Opposite its hinge, a drone's domed battery cover is held shut by pull-out pins. This part sits on the dome and takes the pin. Datum: the point of the skin midway between its two screws; x down the slope, z square off the skin, y across.

- Two M3 screws at x = ±5.5, through a 1.6 mm plastic skin.
- Pin: 5 mm, along y, at x = 17.8, z = 9.2 with the cover shut.
- It drops into a fork on the deck that is 22.2 mm wide inside and holds the pin on both sides.
- The dome's lip stands about 2.2 mm out at x = 20.
- The pin must go in although cover and hinge are a little out of place.
- Allow 20 N of lift at each lock.
- Spray and rinsing.
- 480 a year.

The pin runs across, clear of the skin, so I bend a channel: a web screwed flat to the dome and two ears that reach down to the pin. It is laser-cut from 1.2 mm stainless 304, which stands the spray bare, and bent twice.

Outside it is 20.5 mm wide, so it has 0.85 mm on each side in the fork. The pin holes are 5.6 mm for a 5 mm pin. Together these take up a cover that shuts slightly off its place.

The web is 22 mm long, just enough for both screws. Past it the ears step up to 4.2 mm off the skin and so clear the lip by about 2 mm. They keep 5 mm from the pin's centre to their edge. At 20 N the pin bears on the two ears with 20 / (2 x 5 x 1.2) = 1.7 MPa, so handling sets the thickness, not load.

CAD program (CadQuery, mm):

```python
"""Lock tongue. On the dome's skin, from between its screws."""

import math
import cadquery as cq

M3_CLEAR = 3.4
DOME_R = 200
DOME_H = 190
DOME_ARC = 204
LIP_H, CROWN_R = 4, 34
HINGE_R = 210
HINGE_Z = 7.5
LOCK_T = 1.2
LOCK_EAR = 5
LOCK_FLANGE = 7.5
TONGUE_W, TONGUE_L, TONGUE_Z, TONGUE_PITCH = 20.5, 22, 23.5, 11
LOCK_PIN_D = 5
TONGUE_HOLE = LOCK_PIN_D + 0.6


def skin_r(z):
    """Radius of the dome's skin at height z, on the arc from lip to crown."""
    foot = LIP_H + 4
    run, rise = DOME_R - CROWN_R, DOME_H - foot
    chord = math.hypot(run, rise)
    depth = math.sqrt(DOME_ARC**2 - (chord / 2) ** 2)
    center_r = (DOME_R + CROWN_R) / 2 - depth * rise / chord
    center_z = (DOME_H + foot) / 2 - depth * run / chord
    return center_r + math.sqrt(DOME_ARC**2 - (z - center_z) ** 2)


def on_skin(r, z, place_z):
    """A point seen from a place on the dome's skin: x down the slope, z outward."""
    slope = math.atan2(skin_r(place_z - 1) - skin_r(place_z + 1), 2)
    dr, dz = r - skin_r(place_z), z - place_z
    return (
        dr * math.sin(slope) - dz * math.cos(slope),
        dr * math.cos(slope) + dz * math.sin(slope),
    )


TONGUE_SCREWS = (-TONGUE_PITCH / 2, TONGUE_PITCH / 2)
TONGUE_PIN = on_skin(HINGE_R, HINGE_Z, TONGUE_Z)


def tongue_ear():
    (x, z), end = TONGUE_PIN, TONGUE_L / 2
    return (
        cq.Workplane("XZ")
        .polyline([
            (-end, 0),
            (end, 0),
            (end, z - LOCK_EAR),
            (x + LOCK_EAR, z - LOCK_EAR),
            (x + LOCK_EAR, z + LOCK_EAR),
            (x - 2, z + LOCK_EAR),
            (-end, LOCK_FLANGE),
        ])
        .close()
        .extrude(TONGUE_W, both=True)
        .edges("|Y")
        .filter(lambda e: e.Center().x > x or e.Center().z > LOCK_FLANGE - 0.1)
        .fillet(4)
        .edges(cq.selectors.NearestToPointSelector((end, 0, z - LOCK_EAR)))
        .fillet(1)
    )


def lock_channel(ear, width, screws, pin, pin_hole):
    """A web with two ears bent up; the pin goes through both."""
    inside = (
        cq.Workplane("XY", origin=(0, 0, LOCK_T))
        .box(4 * width, width - 2 * LOCK_T, 2 * width, centered=(True, True, False))
        .edges("|X and <Z")
        .fillet(LOCK_T)
    )
    channel = (
        cq.Workplane("XY")
        .box(4 * width, width, 2 * width, centered=(True, True, False))
        .edges("|X and <Z")
        .fillet(2 * LOCK_T)
        .cut(inside)
        .intersect(ear)
    )
    screw_holes = (
        cq.Workplane("XY", origin=(0, 0, -LOCK_T))
        .pushPoints([(x, 0) for x in screws])
        .circle(M3_CLEAR / 2)
        .extrude(3 * LOCK_T)
    )
    pin_holes = (
        cq.Workplane("XZ")
        .moveTo(*pin)
        .circle(pin_hole / 2)
        .extrude(width, both=True)
    )
    return channel.cut(screw_holes).cut(pin_holes)


LOCK_TONGUE = (TONGUE_W, TONGUE_SCREWS, TONGUE_PIN, TONGUE_HOLE)

result = lock_channel(tongue_ear(), *LOCK_TONGUE)
```
